Design the lever that a hand pushes down to lock a small toggle clamp. From its front pivot, with x rearward and z up, a second pivot lies at (14.4, -7.1); both are 4.9 mm rivets through a 4.05 mm pack that the lever straddles, and they must be fast in the lever. Between them runs 2.05 kN of compression. Locked, the lever lands on round base ears of 5.5 mm radius at (26, -11.8) and must miss like ears at (0, -11.8), all in the planes of its sides. Opening turns it 157° about the front pivot, relative to an arm that runs forward from there. It should then stop against the arm's top edge, 5.5 mm above the pivot. That arm widens from 4 to 10.6 mm between 16 and 26 mm out. A soft grip covers the rear, up to 82 mm from the pivot, where a hand may pull with 150 N. Yearly need: 200,000.

The lever must straddle a thin pack in front and fill a hand behind. I fold one 2 mm S355 blank into a channel, open downward, and zinc plate it. Its two cheeks carry the rivets in 5 mm holes, pierced in line after forming. The eyes round them have a 5.2 mm radius.

The lower edge has two hollows. One, of 6.2 mm radius, misses the front ears by 0.9 mm. The other, of 7.5 mm radius, lands on the rear ears. I leave 0.2 mm there on the drawing, as trimmed edges stand about 0.1 mm proud on each part.

The back starts 23 mm behind the front pivot, and its front edge stops the opening on the arm. Below it the cheeks are notched to clear the widening arm, with a 5 mm radius because pressing down puts the notch in tension. The neck inside the grip is weakest, 44 mm behind the front pivot: 150 N × 38 mm / 17.8 mm³ = 320 MPa, which leaves little below the steel's yield of 355 MPa.

Rearward the channel slopes down 27°, sweeps level and flattens into a paddle 13.6 mm wide, which holds the grip on.

The part in FreeCAD (millimetres):

```python
"""Handle."""

import FreeCAD as App
import Part
from FreeCAD import Vector
from math import acos, atan2, cos, degrees, hypot, radians, sin

LENGTH = 145
T, BEND_R = 2, 1  # strip of base, bar, handle and links
SEAM = 0.05  # room for the zinc in a stack that the rivets close
GAP = 2 * T + SEAM  # between the base halves, and between the handle's cheeks
TRIM = 0.1  # trimmed edges of base and handle stand so far proud, and the stop allows for both
BIG = 40  # past any outline that trims a form
PIVOT_SPAN = 26
HEEL = 11.8
KNEE = (14.4, -7.1)  # second pivot from the front one; locked, it lies 0.5 below the line from there to the rear ears' centre
EAR_R, EYE_R = 5.5, 5.2  # round the pivots: base and bar; handle and links
PIVOT_D = 5
BAR_L = 63
BACK, BACK_SLOPE = (23.2, 4), 27  # the back's front edge stops the opening on the bar
HOLLOW, HOLLOW_R = (1.5, -11.8), 6.2  # clears the front ear
STOP_R, STOP_ANGLE = 7.5, 80  # lands on the rear ear
NOTCH_DEPTH, NOTCH_R = 4.4, 5  # keeps the open cheeks off the bar's joggle; well rounded, as it lies on the tension side
CHANNEL_L, SWEEP_R = 20.8, 36  # the back runs straight, then sweeps level
FLARE = [(0, BEND_R), (5, 1.4), (10, 2.2), (16, 2.5), (24, 2.8), (32, 4.6), (42, 8)]  # length on from there, inside radius
LEGS, SPOON_X, SPOON_R = [(49, -13.6), (62, -13.6), (74, -12.9)], 73.5, 6.8  # the tang's lower edge and round end
GRIP_END = LENGTH - BAR_L


def polar(origin, length, angle):
    return origin[0] + length * cos(radians(angle)), origin[1] + length * sin(radians(angle))


def upright(point):
    """The point (x, z) in the plane y = 0."""
    return Vector(point[0], 0, point[1])


def belt(*wheels):
    """The face inside a line that runs anticlockwise round circles (x, z, r); r < 0 is a hollow, r = 0 a corner."""
    following = wheels[1:] + wheels[:1]
    runs = []
    for (*p, r), (*q, s) in zip(wheels, following):
        dx, dz = q[0] - p[0], q[1] - p[1]
        out = degrees(atan2(dz, dx) - acos((r - s) / hypot(dx, dz)))
        runs.append((polar(p, r, out), polar(q, s, out)))
    edges = []
    for (a, b), (c, _), (*q, s) in zip(runs, runs[1:] + runs[:1], following):
        edges.append(Part.LineSegment(upright(a), upright(b)).toShape())
        if s != 0:
            middle = polar(q, s, degrees(atan2(c[1] - b[1], c[0] - b[0])) - 90)
            edges.append(Part.Arc(upright(b), upright(middle), upright(c)).toShape())
    return Part.Face(Part.Wire(edges))


def rounded_section(top, slope, width, height, r):
    """A rounded rectangle that hangs from the point top (x, z), square to a line that falls at the slope."""
    def at(point):
        x, z = polar(top, point[1], 90 - slope)
        return Vector(x, point[0], z)

    y = width / 2 - r
    corners = [(y, -r), (-y, -r), (-y, r - height), (y, r - height)]
    arcs = [[at(polar(corner, r, 90 * i + turn)) for turn in (0, 45, 90)] for i, corner in enumerate(corners)]
    edges = []
    for arc, following in zip(arcs, arcs[1:] + arcs[:1]):
        edges.append(Part.Arc(*arc).toShape())
        edges.append(Part.LineSegment(arc[2], following[0]).toShape())
    return Part.Wire(edges)


def handle_form(wall):
    """What the handle is pressed round, up to its inner face (wall = 0) or its outer face (wall = T)."""
    centre = polar(polar(BACK, CHANNEL_L, -BACK_SLOPE), SWEEP_R, 90 - BACK_SLOPE)
    sweep_l = SWEEP_R * radians(BACK_SLOPE)
    sections = []
    for along, r in FLARE:
        slope = BACK_SLOPE * max(1 - along / sweep_l, 0)
        x, z = polar(centre, SWEEP_R + T - wall, -90 - slope)
        top = (x + max(along - sweep_l, 0), z)
        sections.append(rounded_section(top, slope, GAP + 2 * (r - BEND_R + wall), BIG + 2 * wall, r + wall))
    flared = Part.makeLoft(sections, True, False, False, 8)
    channel = Part.Face(sections[0]).extrude(upright(polar((0, 0), -CHANNEL_L - BIG, -BACK_SLOPE)))
    return flared.fuse(channel)


def handle_side():
    stop = polar((PIVOT_SPAN, -HEEL), EAR_R + 2 * TRIM - STOP_R, STOP_ANGLE)
    above, notch = polar(BACK, T, 90 - BACK_SLOPE), polar(BACK, -NOTCH_DEPTH, 90 - BACK_SLOPE)
    face = belt((0, 0, EYE_R), (*HOLLOW, -HOLLOW_R), (*KNEE, EYE_R), (*stop, -STOP_R), *[(*corner, 0) for corner in LEGS],
                (GRIP_END, LEGS[-1][1], 0), (GRIP_END, above[1], 0), (*above, 0), (*notch, 0))
    side = face.translated(Vector(0, -BIG, 0)).extrude(Vector(0, 2 * BIG, 0))
    side = side.makeFillet(NOTCH_R, [e for e in side.Edges if (e.CenterOfMass - upright(notch)).Length < 0.001])
    for x, z in ((0, 0), KNEE):
        side = side.cut(Part.makeCylinder(PIVOT_D / 2, 2 * BIG, Vector(x, -BIG, z), Vector(0, 1, 0)))
    return side


def handle_plan():
    a, b = Vector(SPOON_X, -SPOON_R, -BIG), Vector(SPOON_X, SPOON_R, -BIG)
    spoon = Part.Arc(a, Vector(SPOON_X + SPOON_R, 0, -BIG), b).toShape()
    rest = Part.makePolygon([b, Vector(-BIG, SPOON_R, -BIG), Vector(-BIG, -SPOON_R, -BIG), a])
    return Part.Face(Part.Wire([spoon] + rest.Edges)).extrude(Vector(0, 0, 2 * BIG))


handle = handle_form(T).cut(handle_form(0))
handle = handle.common(handle_side())
handle = handle.common(handle_plan())

result = handle
Part.show(result)
```
